I'd like you to draw the large side panel of a robot's body cover, left side.

Coordinates: x forward from the slew axis, z above the floor, y out from the middle plane. The panel meets a sheet rim that ends at y = 276 mm. The rim's corners are (350, 278), (458, 389), (458, 980), (−125, 1250), (−442, 1250), (−491, 1094), (−491, 443) and (−398, 278); it is open along the bottom. There the turntable's underside lies at z = 279.4, with M8 threads at x = ±215, y = 277.

Behind the panel, a rib reaches out to y = 304. Three servo motors in the body lose a few hundred watts, so let the air through; it can rise out of the slot that the rim leaves for the robot's arms, over the top. People will lean on the panel and bags will brush it, so no sharp edges. It comes off for service together with the rim, once the rim's six seam screws and a lifting eye are out. 120 a year.

A flat sheet of this size would drum and dent, so its edges are folded. One piece of 1.52 mm DC01 has its face at y = 312 mm, which clears the rib by 6 mm inside. Seven bevels at 45° run from there back to the rim. They stiffen the face and leave no square edge at the front, top or back to catch a bag. Their ends are mitred toward each other at the corners, and the rim is welded on behind them. Folding leaves the six corners between bevels open: a notch 4 to 5 mm wide beside the face, and a gap of up to 1.6 mm along the mitre. Their raw edges could cut a hand or tear a bag, so these corners are welded shut over a copper bar and ground smooth; the model shows them before welding. All other cut edges and holes are deburred on the flat blank, before it is folded.

The bottom edge is folded by 90° into a lip, which lies under the turntable. It reaches 50 mm in from the face, so the two 9 mm screw holes at y = 277 keep 15 mm to its edge. Two screws from below hold it there, out of sight.

For air there are 282 holes of 5 mm, in three bands low on the face, about 55 cm² in all. The laser cuts them with the outline. They let in dust as well, which the parts behind must stand.

The model, in CadQuery:

```python
"""Left panel."""

import math
import cadquery as cq

X, Z = cq.Vector(1, 0, 0), cq.Vector(0, 0, 1)


def polar(radius, angle):
    return cq.Vector(radius * math.cos(math.radians(angle)), radius * math.sin(math.radians(angle)), 0)


def row(count, pitch):
    return [(k - (count - 1) / 2) * pitch for k in range(count)]


SHEET = 1.52
T3 = 3.04
T19 = 19.05
T25 = 25.4
T32 = 31.75
BEND_RADIUS = {SHEET: 2, T3: 3.5}
CLEAR = {3: 3.4, 4: 4.5, 5: 5.5, 6: 6.6, 8: 9, 10: 11, 12: 13.5, 16: 17.5, 20: 22}
FOOT_TOP = T19 + T32
PEDESTAL_H = 140
RING_PILOT = 4
TORQUE_PLATE = 1.21
RING_Z = FOOT_TOP + PEDESTAL_H + T25 - RING_PILOT
RING_HEIGHT = 70
TABLE_Z = RING_Z + RING_HEIGHT + TORQUE_PLATE - RING_PILOT
COVER_Y = 312
BEVEL = 35
COVER_BOTTOM = TABLE_Z - SHEET
COVER_FACE = [cq.Vector(*p, 0) for p in [(301, COVER_BOTTOM), (423, 403), (423, 958), (-133, 1215), (-416, 1215), (-456, 1089), (-456, 452), (-358, COVER_BOTTOM)]]
COVER_LIP, COVER_SCREW_Y, COVER_SCREWS_X = 50, 277, (-215, 215)
VENT_X, VENT_Z, VENT_D, VENT_PITCH, VENT_COUNT = -28, (380, 424, 468), 5, (8.5, 7.5), 31


def bend(a, b, angle, thickness):
    """Folds up the edge a to b of a flat sheet that lies to its left. Gives the bend and the leg's plane: x outward, y from a."""
    along, hinge, turn = (b - a).normalized(), BEND_RADIUS[thickness] + thickness, math.radians(angle)
    out = along.cross(Z)
    fold = (
        cq.Workplane(cq.Plane(origin=a, xDir=along, normal=out))
        .rect((b - a).Length, thickness, centered=False)
        .revolve(angle, (1, hinge), (0, hinge))
    )
    leg = cq.Plane(
        origin=a + out * (hinge * math.sin(turn)) + Z * (hinge * (1 - math.cos(turn))),
        xDir=out * math.cos(turn) + Z * math.sin(turn),
        normal=Z * math.cos(turn) - out * math.sin(turn),
    )
    return fold, leg


def setback(angle, thickness):
    return (BEND_RADIUS[thickness] + thickness) * math.tan(math.radians(abs(angle) / 2))


def heading(a, b):
    return math.degrees(math.atan2((b - a).y, (b - a).x))


COVER_HEADINGS = [heading(a, b) for a, b in zip(COVER_FACE, COVER_FACE[1:] + COVER_FACE[:1])]
COVER_TURNS = [(after - before) % 360 for before, after in zip(COVER_HEADINGS[-1:] + COVER_HEADINGS, COVER_HEADINGS)]


def cover_corners(out, bottom):
    """The corners of the cover's face with its bevelled edges moved out, and its bottom edge by bottom."""
    offsets, corners = [out] * (len(COVER_FACE) - 1) + [bottom], []
    for k, corner in enumerate(COVER_FACE):
        turn = math.radians(COVER_TURNS[k])
        corners.append(corner + polar(offsets[k - 1], COVER_HEADINGS[k - 1] - 90) + polar((offsets[k] - offsets[k - 1] * math.cos(turn)) / math.sin(turn), COVER_HEADINGS[k - 1]))
    return corners


VENTS = [(VENT_X + x, z + line * VENT_PITCH[1]) for z in VENT_Z for line in (-1, 0, 1) for x in row(VENT_COUNT + 1 - abs(line), VENT_PITCH[0])]


def make_left_panel():
    """A flat face, seven bevels and a lip under the turntable. Drawn lying on its outside: x forward, y up from the floor, z inward from the face."""
    knee, lip_knee, relief, slant = setback(45, SHEET), setback(90, SHEET), 1.5, math.sqrt(0.5)
    flat, leg, last = cover_corners(-knee, -lip_knee), BEVEL / slant - knee, len(COVER_FACE) - 1

    def mitre(corner, up):
        """How far a bevel runs on past its bend, up the leg, to meet its neighbour."""
        out, turn = knee + (knee + up - SHEET) * slant, math.radians(COVER_TURNS[corner])
        return relief - 0.2 + (out * math.tan(turn / 2) if 0 < corner < last else -(out + SHEET) / math.tan(turn))

    part = (
        cq.Workplane("XY")
        .polyline([(p.x, p.y) for p in flat])
        .close()
        .pushPoints(VENTS)
        .circle(VENT_D / 2)
        .extrude(SHEET)
    )
    # The corners between bevels are drawn open, as folded; they are then welded shut and ground smooth
    for k in range(last):
        way = polar(1, COVER_HEADINGS[k])
        a, b = flat[k] + way * relief, flat[k + 1] - way * relief
        length = (b - a).Length
        start = [(0, 0), (4, -mitre(k, 4)), (leg, -mitre(k, leg))]
        end = [(leg, length + mitre(k + 1, leg)), (4, length + mitre(k + 1, 4)), (0, length)]
        fold, plane = bend(a, b, 45, SHEET)
        bevel = cq.Workplane(plane).polyline(start + end).close().extrude(SHEET)
        part = part.union(fold).union(bevel)

    a, b = flat[last] + X * 6, flat[0] - X * 6
    fold, plane = bend(a, b, 90, SHEET)
    lip = cq.Workplane(plane).rect(COVER_LIP - lip_knee, (b - a).Length, centered=False).extrude(SHEET)
    part = part.union(fold).union(lip)

    screws = (
        cq.Workplane("XZ", origin=(0, COVER_BOTTOM, 0))
        .pushPoints([(x, COVER_Y - COVER_SCREW_Y) for x in COVER_SCREWS_X])
        .circle(CLEAR[8] / 2)
        .extrude(4, both=True)
    )
    return part.cut(screws)


result = make_left_panel()
```
